We need the clamp that locks a drive fork to the end of a vane shaft. The shaft ends in a 4 mm stub with a flat, 1.5 from the axis. The flat starts at a step; take that step as the datum for heights.

The fork straddles the stub from behind, and its front face lies 1.3 from the axis, from 0.5 to 5.5 up. It has two M2.5 threads at height 3, 4.6 either side of the axis, 4.5 deep. The clamp pulls fork and flat together with M2.5 × 6 screws, and must hold up to 0.56 N m in both directions without slip. Everything turns inside a 32 mm round room, where the clamp passes a fixed wall 10.4 from the axis, and another lever passes 6.4 above the step. The air there is dry. We build 1,500 a year.

A flat bar is enough: 16 × 6 × 3, with two 2.9 holes 9.2 apart. It bears on the shaft's flat and stands 0.2 off the fork's face, so the screws' whole pull goes into the clamp. At 6 high it rests on the step and stays 0.4 under the lever above. Its screw heads reach 9.8 from the axis and clear the wall by 0.6.

If the flat alone took the torque, its edge, 1.32 off centre, would push with 0.56 / 0.00132 = 420 N. The screws together must pull with more than this, or the bar rocks on the flat. Tightened to 0.25 N m, each pulls with about 0.25 / (0.2 × 0.0025) = 500 N, so the two give 1000 N. The full torque adds 0.56 / 0.0092 = 61 N to one of them. Its 561 N, 4.6 − 1.32 = 3.28 from the flat's edge, bends the bar with 1840 N mm. On a 6 × 3 section this is 204 MPa, which C45 carries, as it yields at about 340. Fully tightened, at about 1000 N each, the screws alone would bring 360 MPa and bend the bar for good, so they are set with a torque driver.

The outline has no bends and no tight fits, so it is laser cut from 3 mm sheet with 1 mm corners, tumbled and zinc plated. A 6 mm screw keeps 2.8 in the thread.

The model, in build123d:

```python
"""Lever retainer, drawn lying flat: z = 0 is the face on the shaft's flat, and y is the height, with the shaft's step at y = -3."""

from build123d import *

RETAINER_SIZE = (16, 6)
RETAINER_T = 3
RETAINER_PITCH = 9.2
RETAINER_HOLE = 2.9
SIDES = (-1, 1)
DOWN = (Align.CENTER, Align.CENTER, Align.MAX)


def drilled(d, depth):
    """A hole below each current place."""
    Cylinder(d / 2, depth, align=DOWN, mode=Mode.SUBTRACT)


def retainer_outline():
    with BuildSketch() as outline:
        RectangleRounded(*RETAINER_SIZE, 1)
    return outline.sketch


with BuildPart() as retainer:
    extrude(retainer_outline(), RETAINER_T)
    with Locations([(side * RETAINER_PITCH / 2, 0, RETAINER_T) for side in SIDES]):
        drilled(RETAINER_HOLE, RETAINER_T)

result = retainer.part
```
